- Drives one of two rice stirrers, through a stub that has a drive slot in its end.
- Mating gear: 35 teeth, module 1.5, 20°, acetal, 62.25 mm away.
- Datum: the inner face of the stub's head, measured toward the wall.
- Stub: a square seat, 13.06 mm across, from 0 to 13.5, where a bearing begins. The head is 25 mm in diameter.
- Wall: its face lies at 11.6. A round opening of 24 mm leads through it to the bearing.
- The teeth must stand the same way to the drive slot, whichever way the gear is pushed on.
- Torque 5.7 N m, 8 at peak, at 15 rpm.
- Steam and vinegar; no grease is allowed near the rice.
- Yearly need: 1,500.

The distance of 62.25 mm and 35 mating teeth call for 2 x 62.25 / 1.5 - 35 = 48 teeth. As 48 divides by four, every quarter turn on the square gives the same tooth position, so the gear can't be fitted out of time.

Acetal runs without grease and doesn't rust. The blank is turned, the teeth are hobbed, and the square is broached from a 12.9 mm pilot bore. At 13 mm across, it presses onto the seat by 0.06.

The teeth are 10 mm wide. At peak, 8 N m on a 36 mm radius is 222 N, and 222 / (10 x 1.5 x 0.4) gives about 37 MPa at the root, against some 60 at yield. Wear over years is to be tested.

A hub 23 mm in diameter runs on for 3 mm, its end inside the wall's opening. It lengthens the seat to 13 mm, while the teeth stay 1.6 mm off the wall and the hub 0.5 off the bearing.

The part in CadQuery (millimetres):

```python
"""Front joint gear. z = 0 is the teeth's face toward the wall, 10 from the brief's datum, and z points toward the stub's head."""

from math import acos, cos, degrees, pi, radians, sin, tan
import cadquery as cq

MODULE, BACKLASH = 1.5, 0.12
Z_FRONT_JOINT = 48
JOINT_WIDTH = 10
JOINT_HUB = 3
JOINT_HUB_D = 23
JOINT_SQUARE = 13  # clocks the gear to the stub's drive slot; its 48 teeth divide by four, so any of the four ways is right


def polar(r, angle):
    return r * cos(radians(angle)), r * sin(radians(angle))


def teeth(count):
    """An involute spur gear, 20 degrees, with a tooth on +x."""
    pitch = MODULE * count / 2
    base, root, tip = pitch * cos(radians(20)), pitch - 1.25 * MODULE, pitch + MODULE
    involute = lambda r: tan(acos(base / r)) - acos(base / r)
    half = lambda r: degrees((pi * MODULE / 2 - BACKLASH) / (2 * pitch) + involute(pitch) - involute(r))
    flank = root + 0.4 * (tip - root)
    profile = cq.Workplane("XY").moveTo(*polar(root, -half(root)))
    for middle in (360 * k / count for k in range(count)):
        profile = (
            profile
            .threePointArc(polar(flank, middle - half(flank)), polar(tip, middle - half(tip)))
            .threePointArc(polar(tip, middle), polar(tip, middle + half(tip)))
            .threePointArc(polar(flank, middle + half(flank)), polar(root, middle + half(root)))
            .threePointArc(polar(root, middle + 180 / count), polar(root, middle + 360 / count - half(root)))
        )
    return profile.close()


def solid_of(profile):
    """Closes an outer profile along the axis."""
    return [(0, profile[0][1]), *profile, (0, profile[-1][1])]


def bore_profile(d, low, high):
    """A bore with a lead-in at each end."""
    return [(d / 2 + 0.4, low), (d / 2, low + 0.4), (d / 2, high - 0.4), (d / 2 + 0.4, high)]


SQUARE_PILOT = JOINT_SQUARE - 0.1

hub = cq.Workplane("XY").circle(JOINT_HUB_D / 2).extrude(-JOINT_HUB)
pilot = (
    cq.Workplane("XZ")
    .polyline(solid_of(bore_profile(SQUARE_PILOT, -JOINT_HUB, JOINT_WIDTH)))
    .close()
    .revolve(360, (0, 0, 0), (0, 1, 0))
)
drive = cq.Workplane("XY").rect(JOINT_SQUARE, JOINT_SQUARE).extrude(JOINT_WIDTH, both=True)

result = teeth(Z_FRONT_JOINT).extrude(JOINT_WIDTH).union(hub).cut(pilot).cut(drive)
```
